House service cables are too stiff to thread endwise into a terminal. This lug lets a crew lay the cable in from the front, then slide a cap across and tighten a screw through it. Heights are from the bottom of the cable's seat.

- Cables are 3.7 to 17.3 mm across and carry 200 A.
- The 9/16 in screw is tightened to 28 N m and presses the cable into the seat.
- The cap is 17.6 mm wide, with its underside at 18 mm. On each side it has two hooks, 1.8 mm deep and 3 mm high. Their upper faces slope up outwards at 25 degrees and bear on the lug at 21 and 28 mm.
- The lug stands on a copper bar, 25 x 4 mm, that ends 10.7 mm past the fixing bolt. This M6 bolt comes from behind and enters up to 8.8 mm.
- Some lugs stand between ribs 31.6 mm apart along the cable.
- Each socket takes four: 240,000 a year.

Seat, walls and hook grooves all run straight along the cable, so one aluminium extrusion gives them and the saw cuts the pieces. At 31 mm long, the lug fits between the ribs with 0.3 mm a side.

The screw's thrust is about 28 / (0.2 x 0.0143) = 9.8 kN, and the cap passes it to the two walls. Behind the grooves each wall is 4.2 mm thick, so the plain pull is 4,900 / (4.2 x 31) = 38 MPa. Bending adds to that, and the groove roots will yield locally, so the torque must be tested. The grooves slope at 25 degrees, which makes the thrust draw the walls together.

The seat is 18 mm wide for the 17.3 mm cable. The floor below it is 15 mm thick. It holds a blind M6 thread 10.5 mm deep, so the bolt never bottoms and the seat stays whole.

A lip 3 mm deep hangs over the bar's end with 0.3 mm of play and stops the lug from turning. Tin plating protects the joint between aluminium and copper.

The model, in CadQuery:

```python
"""Lug."""

from math import radians, tan
import cadquery as cq

M6 = 6
LUG_W, LUG_L, LUG_BORE = 30, 31, 18
LUG_H, LUG_FLOOR, LIP_W, LIP_H = 32, 15, 4, 3  # the lip hangs over the bar's end
LUG_THREAD, LUG_PILOT = 10.5, (5, 12.2)  # blind, so that the seat stays whole
HOOK_Z, HOOK_W, HOOK_H, HOOK_ANGLE, HOOK_PLAY = (21, 28), 1.8, 3, 25, 0.2  # two hooks a side
DRILL_POINT = 0.3  # of the diameter


def blind_hole(d, depth):
    return (
        cq.Workplane("XZ", origin=(0, 0, -LUG_FLOOR))
        .polyline([(0, 0), (d / 2, 0), (d / 2, depth), (0, depth + DRILL_POINT * d)])
        .close()
        .revolve(360, (0, 0), (0, 1))
    )


def hooks(x, height):
    """The outline, going up a face at x, of the slanted hooks by which cap and lug hold each other."""
    rise = [(at - LUG_BORE / 2) * tan(radians(HOOK_ANGLE)) for at in (x, x + HOOK_W)]
    return [p for z in HOOK_Z for p in ((x, z - height), (x + HOOK_W, z - height), (x + HOOK_W, z + rise[1]), (x, z + rise[0]))]


def cable_way():
    """The round seat and the hooked grooves of a lug."""
    r = LUG_BORE / 2
    half = [*hooks(r, HOOK_H + 2 * HOOK_PLAY), (r, LUG_H)]
    return (
        cq.Workplane("XZ")
        .moveTo(-r, r)
        .threePointArc((0, 0), (r, r))
        .polyline([*half, *[(-x, z) for x, z in reversed(half)]], includeCurrent=True)
        .close()
        .extrude(LUG_L / 2, both=True)
        .edges("|Y")
        .edges("<X or >X")
        .fillet(0.5)
    )


def lug_body():
    x, lip = LUG_W / 2, -LUG_FLOOR - LIP_H
    return (
        cq.Workplane("XZ")
        .polyline([(x, LUG_H), (-x, LUG_H), (-x, -LUG_FLOOR), (x - LIP_W, -LUG_FLOOR), (x - LIP_W, lip), (x, lip)])
        .close()
        .extrude(LUG_L / 2, both=True)
        .edges("|Y")
        .edges("<X or >X")
        .fillet(1.5)
        .cut(cable_way())
    )


thread = cq.Workplane("XY", origin=(0, 0, -LUG_FLOOR)).circle(M6 / 2).extrude(LUG_THREAD)
lug = lug_body().cut(thread).cut(blind_hole(*LUG_PILOT))

result = lug
```
